- Joins the two halves of a door hinge; the axis is upright.
- Datum: top face of the upper fixed knuckle.
- Fixed knuckles: 5 mm bore, 10 mm outside, from 0 to 19.7 mm and from 120.3 to 140 mm down. They are pinched onto the pin after it is in.
- Moving knuckle between them: 5.3 mm bore, 100 mm long. It must turn freely.
- A flat sheet runs past the hinge 5 mm from the axis, above and below as well.
- The pin is dropped in from above and must not fall through before pinching.
- Load: 640 N sideways from the moving knuckle when the open door is forced.
- 12,000 needed each year; indoors.

At this volume a headed wire pin is the cheapest form: C10C steel, cut from 5 mm wire and headed in one blow. The head holds less than 4 mm of wire length, so one blow is enough.

The shank is 5 mm, to fit the fixed bores that grip it, and runs with 0.3 mm of play in the moving one. The load crosses two shear planes: 640 N over 2 x 19.6 mm² is 16 MPa, so the bores set the diameter, not strength.

The head is 8 mm across and 1.5 mm high. It rests on the knuckle's rim and keeps 1 mm from the sheet beside it. The shank is 141 mm long, so full diameter reaches the bottom of the lower knuckle. The last millimetre is tapered, to find its way through three separate bores.

The model, in FreeCAD:

```python
"""Hinge pin."""

import FreeCAD as App
import Part
from FreeCAD import Vector

PIN_D = 5
PIN_L = 141
PIN_HEAD_D = 8
PIN_HEAD_H = 1.5
PIN_POINT = 0.5
PIN_PROFILE = [(0, -PIN_L), (PIN_D / 2 - PIN_POINT, -PIN_L), (PIN_D / 2, 2 * PIN_POINT - PIN_L), (PIN_D / 2, 0), (PIN_HEAD_D / 2, 0),
               (PIN_HEAD_D / 2, PIN_HEAD_H - PIN_POINT), (PIN_HEAD_D / 2 - PIN_POINT, PIN_HEAD_H), (0, PIN_HEAD_H)]

points = [Vector(x, 0, z) for x, z in PIN_PROFILE]
profile = Part.Face(Part.makePolygon(points + points[:1]))
pin = profile.revolve(Vector(0, 0, 0), Vector(0, 0, 1), 360)

result = pin
Part.show(result)
```
